Between the swinging cutter head of a gear shaping machine and the column's cheeks there is an open gap at the front, 9 mm wide on each side. Chips and fingers must be kept out of it. One part should serve both sides.

Positions are from the head's centre line and the cheeks' lower edge.

- Head: side at x = 158 mm, top at z = 768 mm. M5 threads at x = 148 mm, z = 13, 194, 375, 556 and 737 mm. A raised door seat ends at x = 138 mm.
- Cheek: begins at x = 167 mm. Its face lies 1 mm behind the head's.
- The head swings to and fro by less than 0.5 mm and must not be held by the cheek.
- A knob's fixed ring, 84 mm in diameter, stands on the cheek at x = 228, z = 36 mm.
- A label on the cheek begins at x = 209 mm.
- Hands touch the edges.
- Two on each machine, 80 a year.

The cover may be fixed to one side only, or it would tie the head to the column. It is screwed to the head and laps over the cheek, where the 1 mm step between the two faces leaves room for the swing.

A flat strip of 3 mm sheet steel is enough. It is 62 mm wide, from x = 140 to 202 mm, which fits between the door seat and the label and laps the cheek by 202 − 167 = 35 mm. It is 768 mm long, from the cheek's lower edge to the top of the head, with five 5.5 mm holes for the screws.

The knob's ring would foul the outer edge, so a round notch of 44 mm radius clears it by 2 mm.

Turned over, the same strip fits the other side. Either face can then be the outer one, so the edges, with those of the notch, are broken by 0.5 mm on both. The outer top corner is rounded to 16 mm.

At its full width the strip would not be safe to touch. The notch would meet the outer edge at z = 36 − √(44² − 26²) = 0.5 mm, which would leave a sharp point at the lower outer corner, beside the knob. Under the notch the strip therefore ends at x = 192 mm, where it is 36 − √(44² − 36²) = 10.7 mm high and still laps the cheek by 25 mm. Its corner there is rounded to 5 mm.

The part in build123d (millimetres):

```python
"""Gap strip, as it lies on the right side, with its back on z = 0.

x = 0 is the line of screws, 148 mm from the head's centre line; y = 1077 is the cheeks' lower edge.
"""

from functools import cache
from build123d import *

LEFT, RIGHT, FRONT, BACK, DOWN, UP = (Vector(v) for v in ((-1, 0, 0), (1, 0, 0), (0, -1, 0), (0, 1, 0), (0, 0, -1), (0, 0, 1)))
ADD = Mode.ADD
CUT = Mode.SUBTRACT
STANDING, HANGING = (Align.CENTER, Align.CENTER, Align.MIN), (Align.CENTER, Align.CENTER, Align.MAX)


def both(half, middle=0):
    return middle - half, middle + half


def grid(us, vs):
    return [(u, v) for u in us for v in vs]


def seat(at, out, across=None):
    """The place of a piece whose z points along out; on a wall its y points up unless across gives its x."""
    if across is None:
        across = RIGHT if abs(Vector(out).Z) > 0.99 else UP.cross(Vector(out))
    return Plane(at, x_dir=across, z_dir=out).location


class Screws:
    """A set of screws: spots on the joint face at seat, and grip from there to the heads."""

    def __init__(self, standard, d, length, seat, spots, grip):
        self.standard, self.d, self.length = standard, d, length
        self.seat, self.spots, self.grip = seat, spots, grip

    def on(self, frame):
        return [frame.inverse() * self.seat * Pos(u, v) for u, v in self.spots]


CLEAR = {3: 3.4, 4: 4.5, 5: 5.5, 6: 6.6, 8: 9, 10: 11, 12: 13.5, 16: 17.5, 20: 22}
COUNTERBORE = {5: 10, 6: 11, 8: 14, 10: 18, 12: 20, 16: 26, 20: 33}
EDGE_BREAK = 0.5
FACE_Y = -90
CHEEK_Z = 1077
HEAD_Y = (FACE_Y - 1, 100)
HEAD_Z = (1075, 1845)
STRIP_X = (140, 202)
STRIP_FOOT_X = 192  # the outer edge under the knob's notch, which would leave a sharp point at full width
STRIP_T = 3
KNOB_X = 228
KNOB_Z = 1113
KNOB_RING_D = 84
SHEET = 2
PAN = "ISO7045"
STRIP_SCREWS = [Screws(PAN, 5, 12, seat((x, HEAD_Y[0], 0), FRONT), grid((0,), range(1090, 1815, 181)), STRIP_T) for x in both(148)]


def plane_of(axis, at):
    """The plane across an axis; its two coordinates are the other axes in the order x, y, z."""
    return {"x": Plane.YZ.offset(at), "y": Plane.XZ.offset(-at), "z": Plane.XY.offset(at)}[axis]


def pull(sketch, axis, span, mode):
    way = {"x": RIGHT, "y": BACK, "z": UP}[axis]
    extrude(plane_of(axis, min(span)) * sketch, amount=max(span) - min(span), dir=way, mode=mode)


def boss(axis, at, d, span, mode=ADD):
    """Rounds of diameter d along the axis, at one place or a list of places."""
    with BuildSketch() as s:
        with Locations(*(at if isinstance(at, list) else [at])):
            Circle(d / 2)
    pull(s.sketch, axis, span, mode)


def bore(axis, at, d, span):
    boss(axis, at, d, span, CUT)


def outline(corners):
    """A face from corners (u, v) or (u, v, radius)."""
    points = [c[:2] for c in corners]
    if sum(a[0] * b[1] - b[0] * a[1] for a, b in zip(points, points[1:] + points[:1])) < 0:
        points.reverse()
    with BuildSketch() as s:
        Polygon(*points, align=None)
        for u, v, r in (c for c in corners if len(c) > 2):
            fillet(s.vertices().sort_by_distance((u, v, 0))[0], r)
    return s.sketch


def prism(axis, corners, span, mode=ADD):
    pull(outline(corners), axis, span, mode)


def clearance(screws, frame=None, sunk=0):
    """Clearance holes for a set of screws in a piece that lies at frame (their seat, if left out)."""
    d, grip = screws.d, screws.grip
    with Locations(*screws.on(screws.seat if frame is None else frame)):
        Cylinder(CLEAR[d] / 2, grip, align=STANDING, mode=CUT)
        with Locations((0, 0, grip)):
            if screws.standard == "ISO10642":
                Cone(d / 2, 1.12 * d, 0.62 * d, align=HANGING, mode=CUT)
            if sunk:
                Cylinder(COUNTERBORE[d] / 2, sunk, align=STANDING, mode=CUT)


def break_rim(part, end=-1):
    """Breaks the edges round a piece's highest faces, or round its lowest."""
    chamfer([edge for face in part.faces().group_by(Axis.Z)[end] for edge in face.outer_wire().edges() if edge.length > 2 * SHEET], EDGE_BREAK)


@cache
def make_gap_strip():
    near, far, foot = (x - STRIP_SCREWS[1].seat.position.X for x in (*STRIP_X, STRIP_FOOT_X))
    with BuildPart() as p:
        prism("z", [(near, CHEEK_Z), (foot, CHEEK_Z, 5), (foot, KNOB_Z), (far, KNOB_Z), (far, HEAD_Z[1], 16), (near, HEAD_Z[1])], (0, STRIP_T))
        bore("z", (KNOB_X - STRIP_X[0] + near, KNOB_Z), KNOB_RING_D + 4, (0, STRIP_T))
        for end in (0, -1):  # after the notch, so that its edges are broken too
            break_rim(p, end)
        clearance(STRIP_SCREWS[1])
    return p.part


result = make_gap_strip()
```
